This cross member closes one end of the welded frame of a rail-guided pallet car. It stands between two side beams, each 120 mm high and 80 mm wide, whose centre lines are 1,280 mm apart, and it must lie flush with them above and below. When only one side's wheels grip under braking, it passes up to 1.2 kN along the track from one side beam to the other. The frame is welded and then painted, and works in a dry indoor hall. 60 are needed a year.

Between the side beams' inner faces there are 1,280 - 80 = 1,200 mm, and that is the sawn length. Rectangular tube 120 high meets the side beams flush, so its ends need no shaping. The welds above and below fill the side beams' rounded corners.

The load bends the tube sideways, across its 60 mm width. With both ends built in, the moment is 1.2 kN x 0.6 m = 0.72 kN m. The 60 x 120 x 5 section has a modulus of about 32 cm³ in that direction, so the stress is 23 MPa. S235 takes that easily, and the closed section also resists twisting of the frame.

The welds seal both ends. One 6 mm hole in the middle of the underside lets the air out while the frame is welded and its paint is baked. It faces down, so dust and drips don't settle in it.

The model, in CadQuery:

```python
"""End beam."""

import cadquery as cq

GAUGE = 1280
BEAM_H = 120
SIDE_W = 80
END_W = 60
BEAM_WALL = 5
BEAM_R = 10
END_VENT = 6
END_L = GAUGE - SIDE_W


bore = (
    cq.Workplane("XY")
    .box(END_L, END_W - 2 * BEAM_WALL, BEAM_H - 2 * BEAM_WALL)
    .edges("|X")
    .fillet(BEAM_R - BEAM_WALL)
)
vent = (
    cq.Workplane("XY", origin=(0, 0, -BEAM_H / 2))
    .circle(END_VENT / 2)
    .extrude(2 * BEAM_WALL)
)

beam = (
    cq.Workplane("XY")
    .box(END_L, END_W, BEAM_H)
    .edges("|X")
    .fillet(BEAM_R)
    .cut(bore)
    .cut(vent)  # vent
)

result = beam
```
